Where a 575 V switch box plugs onto a busway, one insulator must fill the duct's 156 x 70 mm outlet, carry three spring contacts and bring their wires through the box's steel floor; 2,000 a year. From the outlet's centre at the floor's underside, z up, the duct's face is at z = -3 and its bars, 38 mm apart, begin at z = -35. The floor is 1.5 mm thick with a window 111 mm wide from y = -32.5 to 20 and 170 mm wide from there to 62, and takes M5 screws at x = ±65, y = 10. Each contact, 19 mm wide, hangs at y = -14 from a brass strap 38 x 14 x 6 mm centred at y = -2, held by an M5 screw from above. Its wire rises at y = 24.5, with a ring terminal 10 x 6.7 mm already crimped on.

Live metal at a 38 mm pitch needs walls between the poles, so I mould one block in BMC, a thermoset that insulates and stays stiff when hot. Compression moulding asks for draft, mostly 1 degree here, and no undercuts: every pocket opens straight down and every shaft straight up.

The nose is 150 x 64 mm and ends at z = -34, 1 mm short of the bars. Each contact has a pocket 27 mm wide, with at least 10 mm of material to the next. The roof is 12 mm thick: 2 mm seats the strap against turning, 3 mm is clamped, and 7 mm sinks the live screw head.

A 110 mm wide step stands in the floor's window, flush with the floor's inside. The wire shafts are 14 x 8 mm at the top and 13.6 x 7.6 mm at the bottom, so the crimped terminal passes. Their mouths are rounded 1.2 mm, because the wires bend over them. Two end pockets leave 8 mm under the fixing screws' heads.

The model, in build123d:

```python
"""Stab insulator. Fills the duct's outlet; terminals, screws and the stabs' upper ends lie in pockets walled all round, and the stabs reach out below to the bars. z = 0 lies against the box."""

from build123d import *

SHEET = 1.5
STAB_XS, STAB_Y = (-38, 0, 38), 108
NOSE_W, NOSE_L, NOSE_Y, NOSE_SEAT, NOSE_ROOF, NOSE_GRIP = 150, 64, 122, 110, 12, 8  # the stab insulator
STAB_SCREWS = [(-65, 132), (65, 132)]
STRAP_PITCH = 12
STRAP_W = 14
STRAP_SINK = 2
STRAP_GRIP = 3
FIXING_DEPTH = STRAP_SINK + STRAP_GRIP
LEAD_RISE, SHAFT_W, SHAFT_L, SHAFT_MOUTH = 14.5, 14, 8, 1.2  # a shaft passes its lead with the straight ring crimped on
STAB_TERMINAL_Y = STAB_Y + 2 * STRAP_PITCH
SHAFT_Y = STAB_TERMINAL_Y + LEAD_RISE
UP, DOWN = (Align.CENTER, Align.CENTER, Align.MIN), (Align.CENTER, Align.CENTER, Align.MAX)
CUT = Mode.SUBTRACT


def stab_sinks():
    """From the box's side: counterbores for the live screw heads, and a shaft for each lead."""
    with BuildPart() as sinks:
        with Locations([(x, STAB_Y - NOSE_Y, SHEET) for x in STAB_XS]):
            Cone(5.25, 5.5, NOSE_ROOF - FIXING_DEPTH, align=DOWN)
        with BuildSketch(Plane.XY.offset(SHEET)):
            with Locations([(x, SHAFT_Y - NOSE_Y) for x in STAB_XS]):
                RectangleRounded(SHAFT_W, SHAFT_L, 2)
        extrude(amount=-NOSE_ROOF, taper=1)
    return sinks.part


screws = [(x, y - NOSE_Y) for x, y in STAB_SCREWS]
with BuildPart() as block:
    with BuildSketch():
        RectangleRounded(NOSE_W, NOSE_L, 4)
    extrude(amount=-34, taper=1)
    with BuildSketch():
        RectangleRounded(NOSE_SEAT, NOSE_L, 2)
    extrude(amount=SHEET)
    for z, xs, width in ((SHEET - NOSE_ROOF, STAB_XS, 27), (-NOSE_GRIP, (-63.5, 63.5), 15)):
        with BuildSketch(Plane.XY.offset(z)):
            with Locations([(x, 0) for x in xs]):
                RectangleRounded(width, NOSE_L - 7, 2)
        extrude(amount=-30, taper=-1, mode=CUT)
    with BuildSketch(Plane.XY.offset(SHEET - NOSE_ROOF)):
        with Locations([(x, STAB_Y + STRAP_PITCH - NOSE_Y) for x in STAB_XS]):
            Rectangle(STRAP_W + 0.4, 2 * STRAP_PITCH + STRAP_W + 1.5)
    extrude(amount=STRAP_SINK, taper=2, mode=CUT)
    add(stab_sinks(), mode=CUT)
    mouths = block.faces().sort_by(Axis.Z)[-1].inner_wires().sort_by(Axis.Y)[-len(STAB_XS):]
    fillet(mouths.edges(), SHAFT_MOUTH)  # the leads bend out over them
    with Locations([(x, STAB_TERMINAL_Y - NOSE_Y, SHEET - NOSE_ROOF + STRAP_SINK) for x in STAB_XS]):
        Cone(3, 2.9, 1.5, align=UP, mode=CUT)  # room for the terminal screws' tips
    with Locations(screws + [(x, STAB_Y - NOSE_Y) for x in STAB_XS]):
        Cone(2.95, 2.75, NOSE_ROOF, align=DOWN, mode=CUT)

result = block.part
```
